For the cross feed of a surface grinder I want a graduated ring on the handwheel. One turn of the wheel feeds 4 mm, and the operator should read 0.02. He sets the ring to zero at any position and clamps it by hand.

The wheel's rim offers a round seat, 136.9 in diameter and 10.9 long, which ends in front at a lip of 148. Measured back from that lip, a fixed pointer ends 0.5 behind the plane at 16, level with the lip's outside.

The clamp is a steel shoe, 15 x 22 and 4 thick, behind the seat. A thumb screw draws it toward the lip. Its middle lies 63 from the axis with the short side radial, and nothing else stops it from turning on its screw.

The ring is touched with oily, gritty fingers. 300 are needed each year.

Reading 0.02 from a feed of 4 takes 4 / 0.02 = 200 lines. On a diameter of 148, flush with the lip, they stand pi x 148 / 200 = 2.3 apart, which the eye separates easily. Every fifth line is 7 long and the others 4. They start at the rear edge, where the pointer is, and are cut 0.12 deep, so they don't rub off as print would.

Without figures the 200 / 5 = 40 long lines are all alike, and the operator can't tell which of them is zero. So every 25th line, always a long one, has a figure, from 0 in steps of 25 x 0.02 = 0.5 to 3.5. The figures are engraved 4 high and 0.12 deep, in the middle of the 16 - 7 = 9 in front of the long lines. Seen from the front they rise counterclockwise, so that they count up as the wheel is turned clockwise. Their feet point to the lip, so the operator, who looks down on the ring from in front, reads them upright.

The ring is turned from 6061 aluminium, which is light and quick to engrave. The bore of 137 turns freely on the seat. It is 11 long against the seat's 10.9, so the shoe meets the ring's inner step before the wheel, and holds the ring against the lip. The screw pulls 68.5 - 63 = 5.5 inside the step, so the shoe then tips until its inner edge, 7.5 further in than the screw, rests on the rim. The step still takes 7.5 / 13 = 58% of the screw's force.

Behind the step a skirt, 5 deep and 143 inside, hides the shoe. The shoe's outer corners come close to it, so the skirt also keeps the shoe from turning.

CAD program (CadQuery, mm):

```python
"""Cross dial. z = 0 is its rear edge, which the pointer reads; its front, at z = 16, lies against the wheel's lip."""

from math import cos, radians, sin
import cadquery as cq

CROSS_WHEEL = (148, 21, 19)
DIAL_LIP, DIAL_TICKS, TICK_L = 5, 200, (7, 4)
TICK_CUTTER, TICK_DEPTH = 1.5, 0.12
DIAL_T = 5.5
DIAL_SKIRT = 2.5
DIAL_RECESS = 5
FIGURE_STEP, FIGURE_W, FIGURE_H, FIGURE_PITCH = 25, 2, 4, 1.8  # every 25th line has a figure
FIGURE_CUTTER = 0.4  # the strokes' ends are drawn square
# The cutter's path through each figure, from -1 to 1 across and up
FIGURE_PATHS = {
    "0": [(-1, -1), (-1, 1), (1, 1), (1, -1), (-1, -1)],
    "1": [(-1, 1), (0, 1), (0, -1), (-1, -1), (1, -1)],
    "2": [(-1, 1), (1, 1), (1, 0), (-1, 0), (-1, -1), (1, -1)],
    "3": [(-1, 1), (1, 1), (1, 0), (-1, 0), (1, 0), (1, -1), (-1, -1)],
    "5": [(1, 1), (-1, 1), (-1, 0), (1, 0), (1, -1), (-1, -1)],
    ".": [(0, -1), (0, -1)],
}


def ring(d, count, start=0):
    return [(d / 2 * cos(radians(start + 360 * k / count)), d / 2 * sin(radians(start + 360 * k / count))) for k in range(count)]


def turned(profile):
    """Revolves (diameter, z) about Z."""
    return cq.Workplane("XZ").polyline([(d / 2, z) for d, z in profile]).close().revolve(360, (0, 0), (0, 1))


def dial_bore(size):
    """From the back: the skirt that hides the shoe, the step that the shoe bears on, and the bore."""
    d, deep, _ = size
    skirt, bore, width = d - 2 * DIAL_SKIRT, d - 2 * DIAL_T, deep - DIAL_LIP
    return [(skirt, 0), (skirt, DIAL_RECESS), (bore, DIAL_RECESS), (bore, width - 0.5), (bore + 1, width)]


def figure_strokes(figure):
    """The middle (u, v) and the size of each stroke; the figure is centred on its line."""
    half_w, half_h, strokes = (FIGURE_W - FIGURE_CUTTER) / 2, (FIGURE_H - FIGURE_CUTTER) / 2, []
    for k, mark in enumerate(figure):
        middle, path = (k - (len(figure) - 1) / 2) * FIGURE_PITCH, FIGURE_PATHS[mark]
        strokes += [(middle + half_w * (a[0] + b[0]) / 2, half_h * (a[1] + b[1]) / 2,
                     half_w * abs(a[0] - b[0]) + FIGURE_CUTTER, half_h * abs(a[1] - b[1]) + FIGURE_CUTTER) for a, b in zip(path, path[1:])]
    return strokes


size = CROSS_WHEEL

d, bore = size[0], dial_bore(size)
ticks = ring(d + TICK_CUTTER - 2 * TICK_DEPTH, DIAL_TICKS, 180 / DIAL_TICKS)
dial = turned([*bore, (d, bore[-1][1]), (d, 0)])
for long, length in zip((True, False), TICK_L):
    places = [at for k, at in enumerate(ticks) if (k % 5 == 0) == long]
    dial = dial.cut(cq.Workplane("XY").pushPoints(places).circle(TICK_CUTTER / 2).extrude(length))

# The figures, 0 to 3.5, rise counterclockwise as seen from the front, with their feet toward the lip
width, floor, figures = bore[-1][1], d - 2 * TICK_DEPTH, cq.Workplane("XY")
for k, (x, y) in enumerate(ticks[::FIGURE_STEP]):
    face = cq.Plane((x, y, (TICK_L[0] + width) / 2), (y, -x, 0), (x, y, 0))
    for u, v, across, up in figure_strokes(f"{k / 2:g}"):
        figures = figures.union(cq.Workplane(face).pushPoints([(u, v)]).rect(across, up).extrude(-1))
# Their floor follows the ring's curve, so that they are equally deep all over
dial = dial.cut(figures.intersect(turned([(floor, 0), (floor, width), (d + 2, width), (d + 2, 0)])))

result = dial
```
